- One piece must spring a prosthetic ankle both lengthwise and in twist, and return it to centre.
- Datum: top face of the fixed housing, z = 0, on the shaft's axis.
- Below: the housing's neck, 39 mm diameter with four flats 35 mm across, from z = −9 to 0. A ring of 45 mm bore, 8 mm high, goes over the part there. The housing's flange, 45 mm diameter, lies under the part at z = −9.
- Above: the shaft's head, 36 mm diameter with four flats 32 mm across, from z = 37 to 46. A ring of 41 mm bore, 6.5 mm high, goes over the part there. The shaft's rim, 39 mm diameter, lies over the part at z = 46.
- Between them runs a 25 mm shaft, which slides and turns. A stop keeps its head from rising past z = 37. A 3 mm radius widens the shaft to 31 mm under the head, and a wiper's lip, 28 mm diameter at its root, stands round it from z = 0 to 2.
- Motion: 10 mm shorter, 20° each way. Load 1,250 N at each step.
- Outside: at most 65 mm diameter.
- Sweat, rain and dust. 3,000 a year.

Twist has to pass through the part without slip or play, so both necks are moulded with the same four flats as their seats, 1 mm undersize. The outside of each neck is 0.6 mm larger than its ring. Together, ring and seat squeeze the rubber by about a seventh at the flats and up to a quarter between them.

Natural rubber suits the large, repeated strain. It is pressed between two mould halves, round two end cores that form the keyed necks.

- The body swells to 56 mm at z = 18, which gives the rubber section between the narrower necks.
- A 30 mm bore leaves 2.5 mm round the shaft and 1 mm round the root of the wiper's lip. Its top edge rests on the radius under the head, which moves with it.
- The upper shoulder stands 0.4 mm high, so the ball is preloaded and does not rattle.
- A 43.4 mm lip above the upper ring keeps it from climbing off.

Stiffness is estimated at 190 N/mm, or 6.6 mm under 1,250 N, and has to be tested.

CAD program (CadQuery, mm):

```python
"""Elastomer ball."""

import math
import cadquery as cq

LEAD = 0.5  # lead-in chamfers
BALL_D, BALL_FOOT, BALL_TOP, BALL_BORE, NECK_H = 56, 151, 188, 30, 9
UPPER_RING_D = 44
LOWER_RING_D = 48
RING_WALL = 1.5
RING_SQUEEZE = 0.6
BALL_LIP_D, BALL_LIP_H = 43.4, 2.3
NECK_STRETCH = 1  # with the ring, each neck is squeezed by a seventh at the flats and up to a quarter between them
BALL_WAIST = 18  # height of its widest line
BALL_PRELOAD = 0.4  # its shoulder presses under the head of the shaft at about 190 N/mm
BALL_ARCS = [(h * h + b * b) / (2 * b) for h, b in ((BALL_WAIST, (BALL_D - LOWER_RING_D - RING_SQUEEZE) / 2 + RING_WALL),
                                                   (BALL_TOP - BALL_FOOT - BALL_WAIST, (BALL_D - UPPER_RING_D - RING_SQUEEZE) / 2 + RING_WALL))]
SHOCK_HEAD_D, SHOCK_HEAD_FLATS, HOUSING_NECK_D, HOUSING_NECK_FLATS = 36, 32, 39, 35  # four flats key each neck of the ball


def half_section(*corners):
    """Half section of a turned piece through (diameter, z); a third number is the radius of the arc that ends there."""
    half = cq.Workplane("XZ").moveTo(corners[0][0] / 2, corners[0][1])
    for d, z, *radius in corners[1:]:
        if radius:
            half = half.radiusArc((d / 2, z), radius[0])
        else:
            half = half.lineTo(d / 2, z)
    return half.close()


def shank(d, z0, z1, lead=LEAD):
    """Corners of a diameter that is chamfered at both ends; a negative lead chamfers a bore."""
    step = math.copysign(lead, z1 - z0)
    return (d - 2 * lead, z0), (d, z0 + step), (d, z1 - step), (d - 2 * lead, z1)


def keyed_neck(d, flats, z):
    plane = cq.Workplane("XY", origin=(0, 0, z))
    return plane.circle(d / 2).extrude(NECK_H).intersect(plane.rect(flats, flats).extrude(NECK_H))


low, high, tall = LOWER_RING_D - 2 * RING_WALL + RING_SQUEEZE, UPPER_RING_D - 2 * RING_WALL + RING_SQUEEZE, BALL_TOP - BALL_FOOT
top = tall + NECK_H
ball = (
    half_section((BALL_BORE, -NECK_H), (low, -NECK_H), (low, 0), (BALL_D, BALL_WAIST, -BALL_ARCS[0]), (high, tall, -BALL_ARCS[1]),
                 *shank(BALL_LIP_D, top - BALL_LIP_H, top, (BALL_LIP_D - high) / 2), (BALL_BORE, top))
    .revolve(360, (0, 0, 0), (0, 1, 0))
    .cut(keyed_neck(HOUSING_NECK_D - NECK_STRETCH, HOUSING_NECK_FLATS - NECK_STRETCH, -NECK_H))
    .cut(keyed_neck(SHOCK_HEAD_D - NECK_STRETCH, SHOCK_HEAD_FLATS - NECK_STRETCH, tall + BALL_PRELOAD))
)

result = ball
```
